The stator of a two-phase stepper motor is a 43 mm pile of these sheets, and the pile is also the middle of the motor's housing. Origin at the sheet's centre.

Inside turns a 49 mm rotor with 50 teeth, with an air gap of 0.075 mm; the bore is finished after piling. Eight coils of 31 turns of 0.95 mm wire are wound in place by a needle that works through the bore.

Outside, the sheet must stay within an 86 mm square whose corners are recessed 14 mm for mounting screws. Four M4 screws clamp the pile, one per side, 38.3 and 24.5 mm from the centre lines.

The motor holds 4.5 N m and turns at up to 1,800 rpm, where the flux alternates at 1,500 Hz. Each pile must hold together before it is clamped. Volume: 1.7 million sheets a year.

At 1.7 million a year, a progressive die is the only sensible tool. The sheet is M400-50A, 0.5 mm thick; thinner steel would lose less at 1,500 Hz but means more sheets per pile.

Each of the eight poles has six teeth at the rotor's 7.2° pitch. They span 38.8° of the pole's 45°. Seven would span 46° and run into the next pole. The space left gives a slot mouth about 2.7 mm wide for the winding needle.

Poles are 10 mm wide. Their flux splits in two behind the slots, so the iron there needs about 5 mm and has 5.5. The slots end in an octagon, which stays almost 5 mm clear of the four 4.5 mm screw holes.

Four half-sheared pegs, 2.5 mm across and 0.25 high, press into the next sheet and lock the pile. The bore is punched at 49.05 mm, and in the locked pile it is honed to 49.15 mm. Punched at 49.15 mm, it would leave nothing to hone, and honing the pile's small steps away would widen the air gap. The smaller bore leaves 0.05 mm a side. The pile's last sheet comes from the same die and has the same bore.

CAD program (build123d, mm):

```python
"""Stator lamination. The origin is central in plan; z = 0 lies on the face with the recesses, and the pegs point to +Z."""

from math import cos, radians, sin, tan
from build123d import *

FRAME = 86
NOTCH, EDGE_R, NOTCH_R = 14, 3, 5
TIE_X, TIE_Y, TIE_HOLE_D = 24.5, 38.3, 4.5
SHEET_T, STACK_INSET = 0.5, 0.2
ROTOR_D, AIR_GAP, ROTOR_TEETH = 49, 0.075, 50
STATOR_BORE = ROTOR_D + 2 * AIR_GAP  # as honed, after piling
HONING_STOCK = 0.05  # a side
PUNCHED_BORE = STATOR_BORE - 2 * HONING_STOCK
TOOTH_PITCH = 360 / ROTOR_TEETH
TOOTH_GAP = 1.9
POLES, POLE_TEETH, POLE_W = 8, 6, 10
POLE_PITCH = 360 / POLES
SHOE_BACK, SHOE_ANGLE, YOKE_IN, SLOT_R = 28, 19.4, 37.3, 0.5
LOCK_D, LOCK_H, LOCK_GRIP = 2.5, 0.25, 0.02  # half-sheared pegs lock each lamination into the next; a pile's last one has holes for them
STATOR_LOCK_X, STATOR_LOCK_Y = -22.5, 35.5
LOW = (Align.CENTER, Align.CENTER, Align.MIN)


def turned(points, angle):
    """Points (x, y, ...) turned about the axis."""
    c, s = cos(radians(angle)), sin(radians(angle))
    return [(x * c - y * s, x * s + y * c, *rest) for x, y, *rest in points]


def four_times(points):
    return [p for k in range(4) for p in turned(points, 90 * k)]


def slope(angle):
    return tan(radians(angle))


TIE_POINTS = four_times([(TIE_Y, -TIE_X)])
STATOR_LOCKS = four_times([(STATOR_LOCK_Y, -STATOR_LOCK_X)])
POLE_ANGLES = [k * POLE_PITCH for k in range(POLES)]
STATOR_GAPS = [turned([(STATOR_BORE / 2, 0)], a + (k - (POLE_TEETH - 2) / 2) * TOOTH_PITCH)[0] for a in POLE_ANGLES for k in range(POLE_TEETH - 1)]


def body_corners(inset=0):
    half, arm, r = FRAME / 2 - inset, FRAME / 2 - NOTCH - inset, max(EDGE_R - inset, 2.5)
    return four_times([(half, arm, r), (arm, arm, NOTCH_R + inset), (arm, half, r)])


def slot_corners(inset=0, radius=SLOT_R):
    """The winding slot between the first two poles, from shoe tip to shoe tip."""
    shoe, side, yoke = SHOE_BACK + inset, POLE_W / 2 + inset, YOKE_IN - inset
    half = [(shoe, SHOE_BACK * slope(SHOE_ANGLE), 0), (shoe, side, radius), (yoke, side, radius)]
    return half + [(yoke, yoke * slope(POLE_PITCH / 2), radius)] + turned([(x, -y, r) for x, y, r in half[::-1]], POLE_PITCH)


def open_slot_corners(inset=0, radius=SLOT_R):
    """The slot with its mouth, which runs between the shoes into the bore."""
    mouth = [(STATOR_BORE / 2 - 1, 0, 0)]
    return turned(mouth, SHOE_ANGLE) + slot_corners(inset, radius) + turned(mouth, POLE_PITCH - SHOE_ANGLE)


def profile(corners):
    """A face through corners, each rounded by its own radius."""
    with BuildSketch(mode=Mode.PRIVATE) as sketch:
        Polygon(*[c[:2] for c in corners], align=None)
        for x, y, r in corners:
            if r:
                fillet(sketch.vertices().sort_by_distance((x, y, 0))[0], r)
    face = sketch.face()
    return face if face.normal_at().Z > 0 else -face


def stator_face():
    with BuildSketch(mode=Mode.PRIVATE) as blank:
        add(profile(body_corners(STACK_INSET)))
        Circle(PUNCHED_BORE / 2, mode=Mode.SUBTRACT)
        with PolarLocations(0, POLES):
            add(profile(open_slot_corners()), mode=Mode.SUBTRACT)
        with Locations(*STATOR_GAPS):
            Circle(TOOTH_GAP / 2, mode=Mode.SUBTRACT)
        with Locations(*TIE_POINTS):
            Circle(TIE_HOLE_D / 2, mode=Mode.SUBTRACT)
    return blank.face()


face = stator_face()
locks = STATOR_LOCKS

with BuildPart(mode=Mode.PRIVATE) as sheet:
    extrude(face, amount=SHEET_T)
    with Locations(*locks):
        Cylinder(LOCK_D / 2, LOCK_H, align=LOW, mode=Mode.SUBTRACT)
    with Locations(*[(x, y, SHEET_T) for x, y in locks]):
        Cylinder((LOCK_D + LOCK_GRIP) / 2, LOCK_H, align=LOW)

result = sheet.part
```
